A pencil camera rides under the forearm of an underwater manipulator and watches the jaw. This part holds it there. The camera is 26 mm in diameter, weighs 0.22 kg and points along the arm. Its axis must lie 22 mm below the forearm's flat underside. Take the datum on that underside, at the arm's centreline: two 4.5 mm holes pass through the forearm's 3 mm bottom plate 19 mm to either side, with M4 threads 12.5 mm deep in the block behind it. Technicians must be able to slide the camera forward or back and lock it with a hex key from below. Six are needed a year, for use in sea water.

A solid block with one bore is the simplest thing that survives knocks at the end of an arm. It measures 50 mm across, 43 mm deep and 20 mm along the camera, milled from 6061-T6 and anodised.

The 26.2 mm bore sits 22 mm below the mounting face, which leaves about 9 mm of metal above the camera and 8 mm below. One M5 set screw from underneath clamps it; slackened, it lets the camera slide.

Two M4 screws run through the full depth beside the bore, so they too are reached from below. At 55 mm long they pass 43 mm of block and 3 mm of plate and keep 9 mm of thread. Their spacing leaves a web of 3.6 mm to the camera's bore and 3.7 mm to the outside. That is thin but only lightly loaded.

CAD program (CadQuery, mm):

```python
"""Wrist camera mount. The origin is on the camera's axis, 22 mm below the datum and midway along the block; x points up to the forearm, z along the camera."""

import cadquery as cq

SIDES = (-1, 1)  # of the arm's centreline
CLEARANCE = {3: 3.4, 4: 4.5, 5: 5.5, 6: 6.6, 8: 9, 10: 11}
BELLY_SCREW = 19
ARM_CAMERA_D, ARM_CAMERA_DROP = 26, 22

mount = (
    cq.Workplane("XY", origin=(-21, 0, 0))
    .box(21 + ARM_CAMERA_DROP, 50, 20, centered=(False, True, True))
    .edges("|Z and <X")
    .fillet(2)
)

camera = cq.Workplane("XY", origin=(0, 0, -10)).circle((ARM_CAMERA_D + 0.2) / 2).extrude(20)
belly_screws = (
    cq.Workplane("YZ", origin=(-21, 0, 0))
    .pushPoints([(s * BELLY_SCREW, 0) for s in SIDES])
    .circle(CLEARANCE[4] / 2)
    .extrude(21 + ARM_CAMERA_DROP)
)
set_screw = cq.Workplane("YZ", origin=(-21, 0, 0)).circle(5 / 2).extrude(10)  # M5 set screw

result = mount.cut(camera).cut(belly_screws).cut(set_screw)
```
